Eight cells stacked in a battery half pack are joined at their front ends by four bare copper links, 40 x 14 mm, and these need insulating from the aluminium leg around them; with two half packs a machine, that is 2,000 covers a year. The links lie in a channel 15 mm wide and 1.2 mm deep in the front face of a plastic holder 221.9 mm long, made of eight overlapping 29.4 mm rounds, and from the holder's middle a sensing lead of 1.2 mm leaves each link at 27.5 and 82.5 mm, up and down, to be potted in silicone. The leg's wall is 7.1 mm in front of the holder, wires run in that space, and the pack is shaken by the road.

Bare links a few millimetres from a metal wall need a lasting barrier, not just an air gap. Flame-retardant polycarbonate film, 0.5 mm thick and self-adhesive, resists chafing by the wires and takes little of their space.

The film is 218 x 24 mm. That covers the 15 mm channel and leaves up to 4.5 mm to glue on each side of it over every cell, while its ends stay 2 mm inside the holder's. Corners are rounded so that they don't start to peel, and a radius of 2 mm would be too little: the holder's ends are round, and each corner would hang 2 mm past them with nothing to stick to. The radius is therefore 10 mm, which keeps the corners 1.3 mm inside the holder's edge and still covers the links.

Four 9 mm holes sit over the leads. They are much larger than the wire, because each is filled with silicone that seals the opening and holds the lead against shaking. A steel-rule die cuts outline and holes in one stroke.

The model, in FreeCAD:

```python
"""Front link cover, lying flat: the origin is at the holder's middle, and x runs up and down the holder."""

import FreeCAD as App
import Part
from FreeCAD import Vector

TYRE_R = 227
AXLE_Z = TYRE_R
LEG_FOOT_Z = AXLE_Z + 8
BLOCK_SPIGOT_H = 14
CELLS = 8
CELL_PITCH = 27.5
HOLDER_D = 29.4
LINK_COVER_T, LINK_COVER_W, LINK_COVER_L, TAP_HOLE_D = 0.5, 24, 218, 9
LINK_COVER_CORNER_R = 10  # keeps the corners inside the holder's round ends
PAD_CORNER_R = 2
FOOT_PAD_H = 19
CELL_ZS = [LEG_FOOT_Z + BLOCK_SPIGOT_H + FOOT_PAD_H - 2 + HOLDER_D / 2 + k * CELL_PITCH for k in range(CELLS)]
PACK_Z = (CELL_ZS[0] + CELL_ZS[-1]) / 2
FRONT_LINK_ZS = [z + CELL_PITCH / 2 for z in CELL_ZS[0::2]]


def pad(length, width, thickness, corner_r=PAD_CORNER_R):
    foam = Part.makeBox(length, width, thickness, Vector(-length / 2, -width / 2, 0))
    corners = [e for e in foam.Edges if e.BoundBox.ZLength > thickness / 2]
    return foam.makeFillet(corner_r, corners)


heights = FRONT_LINK_ZS

cover = pad(LINK_COVER_L, LINK_COVER_W, LINK_COVER_T, LINK_COVER_CORNER_R)
for z in heights:
    cover = cover.cut(Part.makeCylinder(TAP_HOLE_D / 2, LINK_COVER_T, Vector(z - PACK_Z, 0, 0)))

result = cover
Part.show(result)
```
